Pupils plug their own circuits into the head of a classroom robot arm, and this cover closes its back, round a controller already fixed inside; 3,000 a year, loaded only by hands and plugs. Depths run rearward from the shell's rim, which is 38 mm wide: the 24 mm square controller ends at 23.8 mm, and its 21.6 mm square lit face at 25.8 mm. Opposite the neck are a pin header 18.2 mm wide at depth 6.9, a 9.8 x 5 mm socket at 15 and a USB-C port at 20.1, whose plugs measure 12.4 x 6.5 mm; a 7.6 x 3.7 mm plug enters one side at 5.7, and a boss for a 2 mm screw stands at the rim on the other side, 15.2 mm off the middle and 3.6 mm toward the neck. The neck, 37.6 mm across, starts 32.6 mm from the head's axis and has a screw ear 3 mm further in, 15 mm deep.

Only the windows on top and at the side lie across the mould's opening, so I mould the cover in PC-ABS with two slides.

Its back lies at 26 mm with a 2 mm wall, so the controller's lit face ends just under the surface. The opening for that face is 21.9 mm square, 0.15 mm clear on each side.

Opposite the neck, a 21 x 5 mm slot serves the pin header. One window of 14 x 11.5 mm serves both sockets behind it, because a wall between them would be in the way of the USB plug's body. The side window is 10 x 6 mm.

Two screws hold the cover. One goes down a well beside the controller to the shell's boss, in a tower that clears the controller's case by at least 0.2 mm. The other passes through a pad on the neck wall into the ear.

The model, in build123d:

```python
"""Head cover."""

import math
from functools import cache
from typing import NamedTuple
from build123d import *

HEAD_OFFSET = 73.2
WALL = 2
DRAFT, LEAST = 0.7, 0.55  # degrees: on walls, and in holes and on seats
SEAM = 0.1  # between a shell and its cover
PLAY = 0.15  # a side, round what lies in a pocket
CLEARANCE = 2.4
WELL = 4.6
TOWER = 7  # round a screw well


class Link(NamedTuple):
    """A bent tube. It runs along -x from the origin, where its servo's axis (z) crosses it."""

    sections: tuple  # (inner point, outer point, half width), at each open end and each mitre
    blends: tuple  # at each mitre: (inside, outside before it, outside after it)
    tongues: tuple  # (x of a barrel, its outward direction, height to which the cover reaches there)
    mouth: float  # height of the servo's barrel


def across(x, radius):
    """The section of an open end of the tube."""
    return ((x, radius), (x, -radius), radius)


def mitre(x, way, tube, barrel, sides=0.45):
    """The section where the tube turns into a barrel, which swells toward it from its mouth: by SWELL in its plane, and by sides across."""
    return ((x - way * (barrel + SWELL), tube), (x + way * (barrel + SWELL), -tube), max((tube + barrel) / 2, barrel + sides))


def mouth(x, way, z, radius):
    """The section of a barrel's end."""
    return ((x - way * radius, z), (x + way * radius, z), radius)


WRIST_R, WRIST_MOUTH, WRIST_RING = 18.8, 35, 5.5
HEAD_MOUTH, HEAD_BACK = 32.6, 26
HEAD_END = WRIST_MOUTH + WRIST_RING + SEAM - HEAD_OFFSET
SWELL = 0.75  # of a barrel from its mouth to the mitre, for draft
HEAD_LINK, HEAD_BACK_LINK = (Link(
    (across(HEAD_END, WRIST_R), mitre(0, 1, WRIST_R + 0.2, WRIST_R), mouth(0, 1, end, WRIST_R)),
    ((4.5, 4, 4),), (), end) for end in (HEAD_MOUTH, HEAD_BACK))
EAR_LENGTH = 5.8
EAR_RISE = 3
EAR_R = 15
HEAD_SCREW = (-3.6, 15.2)
ATOM = 24
ATOM_FACE = 21.6
HEADER_SLOT = (21, 5, -7.2)  # width, height, z
PORT_WINDOW = (14, 11.5, -18)  # passes the body of a USB Type-C plug, 12.35 x 6.5
SIDE_WINDOW = (10, 6, -6)


def slope(length, degrees=DRAFT):
    return abs(length) * math.tan(math.radians(degrees))


def post(x, y, start, end, d, draft=DRAFT):
    """A round boss, pin or hole along z: d across at start, widening toward end."""
    place = Plane((x, y, start), (1, 0, 0), (0, 0, end - start))
    if not draft:
        return Solid.make_cylinder(d / 2, abs(end - start), place)
    return Solid.make_cone(d / 2, d / 2 + slope(end - start, draft), abs(end - start), place)


def block(xs, ys, start, end, draft=DRAFT, corner=0):
    """A rib, pad or pocket along z: xs by ys at start, widening toward end."""
    grow = slope(end - start, draft)
    outlines = []
    for z, more in ((start, 0), (end, grow)):
        x0, x1, y0, y1 = min(xs) - more, max(xs) + more, min(ys) - more, max(ys) + more
        outline = Wire.make_polygon([(x0, y0, z), (x1, y0, z), (x1, y1, z), (x0, y1, z)])
        outlines.append(outline.fillet_2d(corner + more, outline.vertices()) if corner else outline)
    return Solid.make_loft(outlines, ruled=True) if draft else Solid.extrude(Face(outlines[0]), (0, 0, end - start))


def sideways(direction, solid):
    """Lays a feature that is drawn along z along "+X", "-X", "+Y" or "-Y"; its own y then points along z."""
    turn = {"-Y": 0, "+X": 90, "+Y": 180, "-X": -90}[direction]
    return Rot(0, 0, turn) * Rot(90, 0, 0) * solid


def about(centre, size):
    return (centre - size / 2, centre + size / 2)


@cache
def skin(link, wall=0.0):
    """A link's outer body, or with wall the room in it: straight tubes, and a parabolic blend over each mitre."""
    rows = []
    for (xi, zi), (xo, zo), half in link.sections:
        dx, dz = (math.copysign(wall, b - a) if a != b else 0 for a, b in ((xi, xo), (zi, zo)))
        sunk = wall if zi == zo else 0  # a barrel's end is closed
        past = 1 if xi == xo and wall else 0  # the tube's end is open
        rows.append((Vector(xi + dx - past, 0, zi + dz - sunk), Vector(xo - dx - past, 0, zo - dz - sunk), half - wall))

    def toward(corner, other, inner, outer):
        i, o = (inner + wall) / (other[0] - corner[0]).length, (outer - wall) / (other[1] - corner[1]).length
        return corner[0] + (other[0] - corner[0]) * i, corner[1] + (other[1] - corner[1]) * o, corner[2] + (other[2] - corner[2]) * (i + o) / 2

    spans, last = [], rows[0]
    for before, corner, after, (inner, outer_in, outer_out) in zip(rows, rows[1:], rows[2:], link.blends):
        start, end = toward(corner, before, inner, outer_in), toward(corner, after, inner, outer_out)
        spans += [[last, start], [start, corner, end]]
        last = end
    spans.append([last, rows[-1]])

    round_half = [1, 1 / 3, 1 / 3, 1]  # the weights that make four poles a true half ellipse

    def poles(row, side):
        bulge = Vector(0, 2 * side * row[2], 0)
        return [row[0], row[0] + bulge, row[1] + bulge, row[1]]

    sides = [Face.make_bezier_surface([poles(row, side) for row in span], [round_half] * len(span)) for span in spans for side in (1, -1)]
    ends = [Face(Wire([Edge.make_bezier(*poles(row, side), weights=round_half) for side in (1, -1)])) for row in (rows[0], rows[-1])]
    return Solid(Shell(sides + ends))


def cover_side(link, lift=0.0, reach=200):
    """All that lies below the seam, which follows the link's widest line; for this cover, drawn back up, that is the shell's side."""
    edges, level = [], []
    for x, way, height in link.tongues:
        foot, top, far = (x - way * (height + 5), 0, lift), (x, 0, height + lift), (x + way * reach / 2, 0, height + lift)
        edges += [Edge.make_bezier(foot, (x - way * 3, 0, lift), top), Edge.make_line(top, far)]
        level.append((foot, far))
    if len(level) < 2:
        level.insert(0, ((-reach, 0, lift),) * 2)
    if len(level) < 2:
        level.append(((reach, 0, lift),) * 2)
    (foot_a, far_a), (foot_b, far_b) = level
    corners = [far_a, (far_a[0], 0, -reach), (far_b[0], 0, -reach), far_b]
    edges += [Edge.make_line(foot_a, foot_b), *(Edge.make_line(a, b) for a, b in zip(corners, corners[1:]))]
    return Solid.extrude(Face(Wire(edges)).moved(Pos(0, -reach / 2, 0)), (0, reach, 0))


def inside_of(body, features):
    return [solid for feature in features for solid in (feature & body).solids()]


def inside(link, features):
    """Bosses and ribs, trimmed where they run into the link's wall."""
    return inside_of(skin(link, WALL / 2), features)


def well(x, y, floor, way, d=WELL, hole=CLEARANCE, depth=50):
    """A screw's well, open toward way (1 or -1 along z), and the hole through its floor."""
    return [post(x, y, floor, floor + way * depth, d), post(x, y, floor + way, floor - way * (WALL + 0.3), hole, 0)]


def ear_pad(end, way):
    """The pad on a cover's wall that bears on the ear in the neck; way is the side of z on which the wall lies."""
    return block((end + 0.2, end + EAR_LENGTH), about(0, 5.6), way * EAR_R, way * (EAR_R + 4))


def ear_well(end, way):
    return well(end + EAR_RISE, 0, way * (EAR_R + WALL), way, WELL - 0.4, depth=4)


def head_ports():
    """The header's slot and the ports' window on top of the head, and the window for the gripper's plug at its side; drawn with the head's back toward -z."""
    top = [sideways("+X", block(about(0, width), about(z, height), 12.6, 45, corner=corner))
           for (width, height, z), corner in ((HEADER_SLOT, 1.5), (PORT_WINDOW, 1))]
    width, height, z = SIDE_WINDOW
    return top, [sideways("-Y", block(about(0, width), about(z, height), 15, 45, corner=0.5))]


@cache
def make_head_cover():
    """The back half of the head, with the ports; drawn back up, and turned over about x to go on."""
    link, back, (screw_x, screw_y) = HEAD_BACK_LINK, HEAD_BACK - WALL, HEAD_SCREW
    window = about(0, ATOM_FACE + 2 * PLAY)
    with BuildPart() as cover:
        add(skin(link))
        add([skin(link, WALL), cover_side(link, SEAM)], mode=Mode.SUBTRACT)
        add(inside(link, [ear_pad(HEAD_END, 1), block(about(screw_x, TOWER - 0.8), (-ATOM / 2 - 0.45, -WRIST_R - 2), SEAM, back + 0.5, LEAST, 2.5)]))
        add(block(window, window, back - 0.2, HEAD_BACK + 1, corner=2), mode=Mode.SUBTRACT)
        add(well(screw_x, -screw_y, WALL + SEAM, 1, WELL - 0.6) + ear_well(HEAD_END, 1), mode=Mode.SUBTRACT)
        add([Rot(180, 0, 0) * port for ports in head_ports() for port in ports], mode=Mode.SUBTRACT)
    return cover.part


result = make_head_cover()
```
